This servo gear sits over a fixed hood and takes 0.16 N m at stall from a hardened 12-tooth pinion (module 0.3, 20°, shift +0.4) at 9 mm centres, turning four times slower. Heights start at the wheel's own underside: the driving teeth reach from -0.45 to 1.7 mm; the hood is 6.3 mm across at 0 and carries a 3.6 mm boss up to 3.0 mm; and a hardened pinion of 10 teeth, module 0.4, shift +0.4, turned down to 4.2 mm across the tips from 3.05 to 5.4 mm, is pressed in above the boss to take the torque on. Neighbouring gears keep everything above 1.75 mm within 5.5 mm of the axis, and everything near the axis below 6 mm. Output is 96,000 a year.

The driving teeth are low and the driven pinion is high, with a hood in between, so the wheel becomes a hat. Its brim has 48 teeth of module 0.3 and is 1.3 mm thick, which keeps it below the neighbouring gear. An 8.8 mm drum rises to 5.4 mm, inside the 5.5 mm radius allowed.

The hollow is 7 mm across and 3.4 mm deep and clears the hood by over 0.3 mm all round. That leaves a 0.9 mm wall and a 2 mm roof, and the roof holds the pinion.

A tooth carries 0.16 N m / 7.2 mm = 22 N against a hardened pinion, so I use 16MnCr5 and case-harden the brim. The hub stays soft, because a hard pinion is pressed into it. Its hole is broached to the pinion's teeth, 0.02 mm tight on the tips. The hat is turned from both sides before the brim is hobbed.

The part in FreeCAD (millimetres):

```python
"""Second wheel."""

import math
import FreeCAD as App
import Part
from FreeCAD import Vector


class Teeth:
    def __init__(self, module, count, shift, backlash):
        self.module, self.count, self.shift = module, count, shift
        self.backlash = backlash  # what comes off each tooth, mostly the wheels'


class Pinion:
    def __init__(self, teeth, stub_d, pilot):
        self.teeth, self.stub_d, self.pilot = teeth, stub_d, pilot


PRESSURE_ANGLE, ROOT_ROUND = 20, 0.2  # degrees; height of the round root in modules
WHEEL_2 = Teeth(0.3, 48, -0.4, 0.06)
PINION_2 = Teeth(0.4, 10, 0.4, 0.01)
WHEEL_2_T, DRUM_D, DRUM_CHAMFER, WHEEL_2_H, HAT_D, HAT_DEEP = 1.3, 8.8, 0.8, 5.4, 7, 3.4
GEAR_2 = Pinion(PINION_2, 4.2, 3.5)
STUB_TIGHT = 0.02


def tip_d(t):
    return t.module * (t.count + 2 + 2 * t.shift)


def root_d(t):
    return t.module * (t.count - 2.5 + 2 * t.shift)


def half_tooth(t, r):
    """Half the angle that a tooth takes up at radius r, in radians."""
    involute = lambda a: math.tan(a) - a
    pressure, pitch_r = math.radians(PRESSURE_ANGLE), t.module * t.count / 2
    thick = t.module * (math.pi / 2 + 2 * t.shift * math.tan(pressure)) - t.backlash
    return thick / 2 / pitch_r + involute(pressure) - involute(math.acos(min(pitch_r * math.cos(pressure) / r, 1)))


def toothed(t, tip=None, root=None):
    """The outline of an involute gear with one tooth on +X."""
    top, foot = (tip or tip_d(t)) / 2, (root or root_d(t)) / 2
    heel = foot + ROOT_ROUND * t.module
    start = max(heel, t.module * t.count / 2 * math.cos(math.radians(PRESSURE_ANGLE)))
    radii = (start, (start + top) / 2, top)
    at = lambda r, a: Vector(r * math.cos(a), r * math.sin(a), 0)
    pitch, low, edges = 2 * math.pi / t.count, half_tooth(t, start), []
    for a in (k * pitch for k in range(t.count)):
        rising, falling = ([at(r, a + side * half_tooth(t, r)) for r in radii] for side in (-1, 1))
        gap = [at(heel, a + low), at(foot, a + pitch / 2), at(heel, a + pitch - low)]
        if start > heel:
            edges.append(Part.LineSegment(at(heel, a - low), rising[0]).toShape())
        for arc in (rising, (rising[-1], at(top, a), falling[-1]), falling[::-1]):
            edges.append(Part.Arc(*arc).toShape())
        if start > heel:
            edges.append(Part.LineSegment(falling[0], gap[0]).toShape())
        edges.append(Part.Arc(*gap).toShape())
    return Part.Face(Part.Wire(edges))


def stub_hole(p):
    """The broached hole that takes a pinion's stub teeth: tight on their tips."""
    return toothed(p.teeth, tip=p.stub_d - STUB_TIGHT, root=p.pilot)


# A hat that covers the hood
drum = Part.makeCylinder(DRUM_D / 2, WHEEL_2_H)
drum = drum.makeChamfer(DRUM_CHAMFER, [e for e in drum.Edges if e.CenterOfMass.z > WHEEL_2_H - 0.01])
wheel = toothed(WHEEL_2).extrude(Vector(0, 0, WHEEL_2_T)).fuse(drum).removeSplitter()
wheel = wheel.cut(Part.makeCylinder(HAT_D / 2, HAT_DEEP))
wheel = wheel.cut(stub_hole(GEAR_2).extrude(Vector(0, 0, WHEEL_2_H)))

result = wheel
Part.show(result)
```
